Design the right aileron of a 2.1 m model aircraft. It moves 20° up and down about a line on the wing's top face.

Measure aft from that hinge line and up from the wing's flat underside. The wing is 9.7 mm thick at the hinge line and 2.7 mm at the trailing edge, 35 mm aft; the top is straight between. The opening is 382 mm long. The wing's own wall ends 0.65 mm ahead of the hinge line and slopes away forward below. A 16 mm film, centred on the line, carries the aileron from above. Under it a 0.1 mm cloth is folded into the gap and glued to both walls, from 1 mm below the line and 7.5 mm down each, to keep the film from peeling.

A control horn sits on the underside, 184 mm from the opening's inboard end. Its two 3 mm studs stand 13 and 22 mm aft. They are headed over a backplate of 18.4 × 9.4 × 1 mm, with 3.6 mm of aileron gripped between. A 3 × 1 × 334 mm carbon strip is to stiffen the underside, 7.5 mm aft.

Air load: 0.07 N m about the hinge. Quantity: 5,000 a year.

A light surface keeps the servo's work small, so this is bead foam, moulded to the wing's section: 9.7 mm deep in front and 2.7 mm at the trailing edge. It is 379 mm long, which leaves 1.5 mm at each end of the opening.

The front face starts 0.65 mm behind the hinge line, for a 1.3 mm gap under the film. It stands nearly upright for the first 1 mm, then slopes back at 15°. When the aileron goes down 20°, its lower front edge swings forward, and without that relief it would jam against the wing. The slope is 9 mm long, which is room for the cloth's 7.5 mm.

A groove in the underside, 3.1 mm wide and 1.05 mm deep, takes the carbon strip, which keeps the long thin foam straight. The horn's stud holes taper from 3.7 mm at the surface to 3.1 mm, so the studs enter easily. A recess from the top leaves 3.6 mm of foam under the backplate. The horn's load is then clamped through the foam and doesn't rest on a glued face alone.

The part in CadQuery (millimetres):

```python
"""Right aileron, where it sits on the aircraft: X runs aft from the nose, Y to the right from the centre plane, Z up from the wheel's lowest point.
The hinge line runs from x 426.5 at y 523 to x 406.2 at y 902; the flat underside rises from z 93.9 to 108.5 between them."""

import math
import cadquery as cq

GLUE = 0.05  # bond line
FOAM_DRAFT = 3
ROOT_Y = 46
BREAK_Y = 522
TIP_Y = 906
ROOT_LE, ROOT_TE, TIP_LE, TIP_TE = 297, 487, 311, 441
ROOT_Z, DIHEDRAL_IN, DIHEDRAL_OUT = 83.5, 1.25, 2.2  # of the flat underside
WING_FOIL = [  # per cent of the chord, from the flat underside round the nose to the flat rear of the top: a Clark Y section
    (22, 0), (15, 0.1), (10, 0.4), (5, 0.95), (2.5, 1.5), (0.8, 2.3), (0, 3.6), (0.8, 5.2), (2.5, 6.7), (5, 8.1), (10, 9.75), (20, 11.35), (30, 11.6),
    (40, 11.05), (50, 9.85), (60, 7.98)]
WING_WEDGE, WING_SLOPE = 0.31, 0.2  # the flat rear of the top: share of the chord, slope
EDGE_T = 2.7  # trailing edges as thin as the beads will fill
CONTROL_CHORD = 35
HINGE_T = EDGE_T + WING_SLOPE * CONTROL_CHORD
AILERON_Y = (523, 902)
STRIP_X, STRIP_W, STRIP_T, STRIP_L, STRIP_Y = 7.5, 3, 1, 334, 705
HINGE_GAP, HINGE_LAND, HINGE_VEE = 1.3, 1, 15  # over this gap a film 0.05 thick is strained 0.7% at 20 degrees
STUD_X = (13, 22)
STUD_D = 3
BACKPLATE = (18.4, 9.4, 1)
BACKPLATE_Z = 3.6
AILERON_HORN_Y = 706


def on_line(a, b, x):
    """The second value at x, on the straight line through the pairs a and b."""
    return a[1] + (b[1] - a[1]) * (x - a[0]) / (b[0] - a[0])


def tan(degrees):
    return math.tan(math.radians(degrees))


def middle(pair):
    return (pair[0] + pair[1]) / 2


def span(pair):
    return pair[1] - pair[0]


def pocket(plane, x, size, floor, mouth, taper=FOAM_DRAFT):
    """A drafted room, centred at x, that has the given size at its floor and widens to its mouth."""
    grow = abs(mouth - floor) * tan(taper)
    return (
        cq.Workplane(plane)
        .center(x, 0)
        .workplane(offset=floor)
        .rect(*size)
        .workplane(offset=mouth - floor)
        .rect(size[0] + 2 * grow, size[1] + 2 * grow)
        .loft(ruled=True)
    )


def axis_frame(a, b, up, origin):
    """Y from a to b, Z as near to up as it can be."""
    along = (b - a).normalized()
    normal = (up - along * up.dot(along)).normalized()
    return cq.Plane(origin, along.cross(normal), normal)


def foil_spline(points, table, start, end):
    """The curved part of an aerofoil; all sections of one table share their parameters."""
    run = [0.0]
    for a, b in zip(table, table[1:]):
        run.append(run[-1] + math.dist(a, b))
    rates = [(points[1] - points[0]).Length / run[1], (points[-1] - points[-2]).Length / (run[-1] - run[-2])]
    return cq.Edge.makeSpline(points, tangents=[start.normalized() * rates[0], end.normalized() * rates[1]], parameters=run, scale=False)


def closed(curve, *corners):
    points = [curve.endPoint(), *(cq.Vector(*c) for c in corners), curve.startPoint()]
    return cq.Wire.assembleEdges([curve, *(cq.Edge.makeLine(a, b) for a, b in zip(points, points[1:]))])


def leading_edge(y):
    return on_line((ROOT_Y, ROOT_LE), (TIP_Y, TIP_LE), y)


def trailing_edge(y):
    return on_line((ROOT_Y, ROOT_TE), (TIP_Y, TIP_TE), y)


def underside(y):
    return ROOT_Z + (min(y, BREAK_Y) - ROOT_Y) * tan(DIHEDRAL_IN) + max(y - BREAK_Y, 0) * tan(DIHEDRAL_OUT)


def wing_section(y):
    front, rear, base = leading_edge(y), trailing_edge(y), underside(y)
    chord, knee = rear - front, 100 * (1 - WING_WEDGE)
    table = [*WING_FOIL, (knee, 100 * WING_WEDGE * WING_SLOPE)]
    nose = table.index(min(table))
    points = [cq.Vector(front + chord * u / 100, y, base + chord * v / 100 + (EDGE_T * u / knee if k > nose else 0)) for k, (u, v) in enumerate(table)]
    curve = foil_spline(points, table, cq.Vector(-1, 0, 0), cq.Vector(1, 0, -WING_SLOPE))
    return closed(curve, (rear, y, base + EDGE_T), (rear, y, base))


def wing_panel():
    """The straight part of the right wing."""
    return cq.Solid.makeLoft([wing_section(y) for y in (ROOT_Y, BREAK_Y, TIP_Y)], True)


def wing_frame(y, lift=0):
    """On the hinge line at y, outboard of the break; lift above the underside; Y along the hinge."""
    a, b, origin = (cq.Vector(trailing_edge(v) - CONTROL_CHORD, v, underside(v) + lift) for v in (BREAK_Y, TIP_Y, y))
    return axis_frame(a, b, cq.Vector(0, -tan(DIHEDRAL_OUT), 1), origin)


def behind_hinge(frame, ends):
    """What lies behind the moving part's face of a hinge's gap. The gap opens toward -Z."""
    lip, deep = HINGE_GAP / 2, 14
    outline = [(lip + 0.2, 3), (lip - 0.07, -HINGE_LAND), (lip + deep * tan(HINGE_VEE), -HINGE_LAND - deep), (90, -HINGE_LAND - deep), (88, 3)]
    plane = cq.Plane(frame.toWorldCoords((0, ends[1], 0)), frame.xDir, frame.yDir * -1)
    return cq.Workplane(plane).polyline(outline).close().extrude(span(ends))


def horn_plane():
    """On the face that carries the horn, the horn toward -Z."""
    frame = wing_frame(AILERON_HORN_Y, HINGE_T)
    return cq.Plane(frame.toWorldCoords((0, 0, -HINGE_T)), frame.xDir, frame.zDir)


def backplate_seat(horn):
    return pocket(horn, middle(STUD_X), (BACKPLATE[0] + 0.2, BACKPLATE[1] + 0.2), BACKPLATE_Z, HINGE_T + 1, 5)


def stud_hole(horn, x):
    return cq.Solid.makeCone(STUD_D / 2 + 0.45, STUD_D / 2 + GLUE, BACKPLATE_Z + 1.2, horn.toWorldCoords((x, 0, -1)), horn.zDir)


def strip_slot():
    centre = STRIP_T / 2 + GLUE
    return pocket(wing_frame(STRIP_Y), STRIP_X, (STRIP_W + 2 * GLUE, STRIP_L + 0.6), centre + STRIP_T / 2, centre - 2)


horn = horn_plane()

surface = (
    cq.Workplane(obj=wing_panel())
    .intersect(behind_hinge(wing_frame(AILERON_Y[0], HINGE_T), (0.5, span(AILERON_Y) + 0.5)))
    .cut(strip_slot())
    .cut(backplate_seat(horn))
)
for x in STUD_X:
    surface = surface.cut(cq.Workplane(obj=stud_hole(horn, x)))

result = surface
```
